- Anchors the front leg of a resin carrying handle to an aluminium pressure tube, and seals the hole it passes through. Heights count outward from a flat seat on the tube.
- Tube: seat 17 mm across, with an 8.5 mm hole through 3.4 mm of wall.
- Inside, an aluminium saddle fits the tube's bore and gives the nut a flat face. An M8 x 1 nut 6.8 mm high bears on it at -6.2 mm and is tightened to 4 N m.
- Face seal: O-ring of 10 mm bore and 1.5 mm cord.
- Handle: printed resin, accurate to about 0.2 mm; an antenna ends on the stud's axis about 16 mm above the seat.
- Load: half of a 300 N snatch, outward. Outside is sea water at 3.0 MPa, inside is air.
- 100 a year.

The stud has to grip resin, clamp metal and seal, each in its own length. I turn it from 6061-T6, the tube's own kind of metal, and anodise all but the thread.

A 16 mm flange sits on the seat, so the nut clamps metal to metal and the resin takes none of the preload, about 4 / (0.2 x 0.008) = 2,500 N. The flange's underside holds the O-ring in a groove 1.15 mm deep, which squeezes the cord 23%. The groove's inner wall is 10.2 mm across, so the ring stretches on to it and stays put during assembly.

Above the flange, 11.5 mm of 8 mm shank goes into the handle. At 150 N the bond sees about 0.5 MPa. Two grooves, 1.5 mm wide and 0.8 deep, face grooves 0.6 deep in the handle's 8.4 mm bore. The epoxy locks into both, so the joint doesn't rely on adhesion alone. The top ends 13.8 mm above the seat, short of the antenna. The lower 10 mm is threaded, which covers the nut with some to spare.

CAD program (build123d, mm):

```python
"""Handle stud. z = 0 is its lower end, 14.2 mm under the seat.

The tops in MAST_STUDS, STUD_END and STUD_SEAT count from the tube's axis. The mast is the resin handle, and the first row is this stud.
"""

import math
from build123d import *

MAST_STUDS = ((51, 8, 73, 8, 10), (118, 14.5, 68.5, 12, 14))  # station, diameter in the mast, top, thread, bore of the O-ring
STUD_END = 45
STUD_SEAT = 59.2
STUD_RIM, STUD_FLANGE_T, STUD_STRETCH = 6, 2.3, 0.2  # the flange over its ring's bore; the face seal hugs its groove's inner wall
STUD_KEYS, STUD_KEY_W, STUD_KEY_DEEP = (2.5, 6), 1.5, 0.8  # grooves in stud and mast, from the stud's top; the epoxy in them is a key
FACE_GROOVE_W = 2
FACE_GROOVE_DEEP = 1.15


def outline(corners, plane=Plane.XY):
    """A closed sketch. A corner is a point; a pair of points is an arc through the first to the second."""
    with BuildSketch(plane) as sketch:
        with BuildLine():
            here = corners[0]
            for corner in corners[1:]:
                if isinstance(corner[0], tuple):
                    ThreePointArc(here, *corner)
                    here = corner[1]
                else:
                    Line(here, corner)
                    here = corner
            if math.dist(here, corners[0]) > 1e-6:
                Line(here, corners[0])
        make_face()
    return sketch.sketch


def half_section(corners):
    """The half section of a piece that is round about Z, from (radius, z) corners."""
    return outline(corners, Plane.XZ)


def ring(bore, d, z0, z1):
    """The half section of a plain ring about Z."""
    return half_section([(bore / 2, z0), (d / 2, z0), (d / 2, z1), (bore / 2, z1)])


def stud_profile(sizes):
    """(radius, z) from the lower end, without the grooves. The nut draws the flange, with its face seal, on to the tube."""
    _, d, top, thread, ring_bore = sizes
    r, flange, flange_top = thread / 2, (ring_bore + STUD_RIM) / 2, STUD_SEAT + STUD_FLANGE_T
    corners = [(r - 0.7, STUD_END), (r, STUD_END + 0.7), (r, STUD_SEAT), (flange, STUD_SEAT), (flange, flange_top), (d / 2, flange_top), (d / 2, top - 0.5), (d / 2 - 0.5, top)]
    return [(radius, z - STUD_END) for radius, z in corners]


def stud_keys(sizes):
    """(root diameter, lower z) of the grooves that key the epoxy."""
    _, d, top, _, _ = sizes
    return [(d - 2 * STUD_KEY_DEEP, top - depth - STUD_KEY_W / 2 - STUD_END) for depth in STUD_KEYS]


sizes = MAST_STUDS[0]
inside = [(0, MAST_STUDS[0][2] - STUD_END), (0, 0)]

groove, seat = sizes[-1] + STUD_STRETCH, STUD_SEAT - STUD_END
with BuildPart() as part:
    revolve(half_section([*stud_profile(sizes), *inside]), Axis.Z)
    for root, z in stud_keys(sizes):
        revolve(ring(root, 2 * root, z, z + STUD_KEY_W), Axis.Z, mode=Mode.SUBTRACT)
    revolve(ring(groove, groove + 2 * FACE_GROOVE_W, seat, seat + FACE_GROOVE_DEEP), Axis.Z, mode=Mode.SUBTRACT)

result = part.part
```
